The front end of a horizontal gantry arm needs a piece that turns its upright end face into a level tool face underneath.

Take x forward from the end face, y up from the arm's centre, z sideways from its back, to the left as you look forward. The end face has M8 threads at y = ±45, z = 26 and 62, and 6 mm pins, 10 mm proud, at y = ±45, z = 44. The tool bolts up against y = -85 with four M6 on a 60 mm square centred at x = 140, z = 37. It has two pin holes of 6 mm, at x/z 170/37 and 110/47.

A 5 kg tool carries 20 kg at x = 170, z = 20 to 65, 422 mm below the arm's centre, and is shunted at 3 m/s². Any tilt shows at the load. A hood encloses the space to x = 183, y = ±85, z = 0 to 100. A 1.5 mm sheet closes it at the back, under z = 0, and is held by three M4 screws in this piece, at x/y 40/-45, 40/15 and 120/-50. Thirty a year.

Stiffness decides this one, because the load hangs some 340 mm below the tool face and magnifies every tilt. An 18 mm wall alone, 76 mm wide, would turn 0.9 mrad under 200 N at 152 mm from the corner and swing the load 0.3 mm.

So two 18 mm walls meet at a right angle, and a 10 mm web on one side ties them together. The web slopes from the top of the upright wall down to the front, which saves weight at the arm's end. The other side stays open, so a key reaches the four M8 screws. The inside corner has an 11 mm radius.

It is milled from one block of 6061, with no joint in the corner. The tool face is drilled in its own set-up: four M6 threads and two reamed 6 mm holes for pressed pins. One pin is 10 mm off centre, so the tool fits one way only.

The part in CadQuery (millimetres):

```python
"""Nose block."""

import cadquery as cq

PITCH = {4: 0.7, 6: 1, 8: 1.25}
TAP_DRILL = {4: 3.3, 6: 5, 8: 6.8}
CLEARANCE = {4: 4.5, 6: 6.6, 8: 9}
LEAD_IN = 0.5
DOWEL = 6
DOWEL_LENGTH = 20
DOWEL_PLAY = 0.03  # each pair of dowels is pressed into one piece and slides into the other, which is reamed this much over
BODY_WIDTH = 170
BODY_HALF = BODY_WIDTH / 2
TAIL_T = 20
NOSE_LENGTH, NOSE_HEIGHT, NOSE_TOP, NOSE_WALL, NOSE_BACK, NOSE_BOLTS = 182, 76, 60, 18, 10, [(y, z) for y in (-45, 45) for z in (26, 62)]
NOSE_DOWEL = (45, 44)
NOSE_BACK_SCREWS = ((-60, -45), (-60, 15), (-140, -50))
TOOL_X = -160
TOOL_Z = 37
TOOL_SQUARE = 60
TOOL_DOWELS = ((0, -30), (10, 30))
TOOL_DOWEL_IN = 12


def drilled(places, profile):
    """A revolved (radius, depth) profile, sunk below the workplane at each of its points."""
    tool = (
        cq.Workplane("XZ")
        .polyline([(r, -depth) for r, depth in profile])
        .close()
        .revolve(360, (0, 0, 0), (0, 1, 0))
        .val()
    )
    return places.eachpoint(lambda loc: tool.moved(loc), True)


def tapped(places, size, depth):
    r, core = size / 2, TAP_DRILL[size] / 2
    end = depth + 3 * PITCH[size]
    return drilled(places, [(0, 0), (r, 0), (r, depth), (core, depth), (core, end), (0, end + 0.6 * core)])


def reamed(places, d, depth, beyond=1.5):
    r, core = d / 2, round(d - 0.2, 1) / 2
    end = depth + beyond
    profile = [(0, 0), (r + LEAD_IN, 0), (r, LEAD_IN), (r, depth), (core, depth)]
    if beyond:
        profile.append((core, end))
    return drilled(places, [*profile, (0, end + 0.6 * core)])


def make_nose_block():
    """A corner bracket on the arm's end face, with the tool face underneath.
    The end face lies at x = 0, and forward is -x here; y and z are as in the brief."""
    wall, x = NOSE_WALL - BODY_HALF, TOOL_X + TAIL_T
    nose = (
        cq.Workplane("XY")
        .polyline([(0, -BODY_HALF), (0, NOSE_TOP), (-NOSE_WALL, NOSE_TOP), (-NOSE_LENGTH, wall + 20), (-NOSE_LENGTH, -BODY_HALF)])
        .close()
        .extrude(NOSE_HEIGHT)
    )
    pocket = (
        cq.Workplane("XY", origin=(-NOSE_LENGTH, wall, NOSE_BACK))
        .box(NOSE_LENGTH - NOSE_WALL, NOSE_TOP - wall, NOSE_HEIGHT, centered=False)
        .edges("|Z and >X and <Y")
        .fillet(11)
    )

    end_face = cq.Workplane("YZ")
    tool_face = cq.Workplane("XZ", origin=(x, -BODY_HALF, TOOL_Z))
    bolts = end_face.pushPoints(NOSE_BOLTS).circle(CLEARANCE[8] / 2).extrude(-NOSE_WALL)
    tool = tapped(tool_face.rarray(TOOL_SQUARE, TOOL_SQUARE, 2, 2), 6, NOSE_WALL - 5.5)
    dowels = reamed(tool_face.pushPoints([(b, a) for a, b in TOOL_DOWELS]), DOWEL, TOOL_DOWEL_IN)
    tail_dowels = reamed(
        end_face.pushPoints([(y, NOSE_DOWEL[1]) for y in (-NOSE_DOWEL[0], NOSE_DOWEL[0])]),
        DOWEL + DOWEL_PLAY, DOWEL_LENGTH / 2 + 1, beyond=0,
    )
    back = (
        cq.Workplane("XY")
        .pushPoints([(sx + TAIL_T, sy) for sx, sy in NOSE_BACK_SCREWS])
        .circle(4 / 2)
        .extrude(NOSE_BACK)
    )
    return nose.cut(pocket).cut(bolts).cut(tool).cut(dowels).cut(tail_dowels).cut(back)


result = make_nose_block()
```
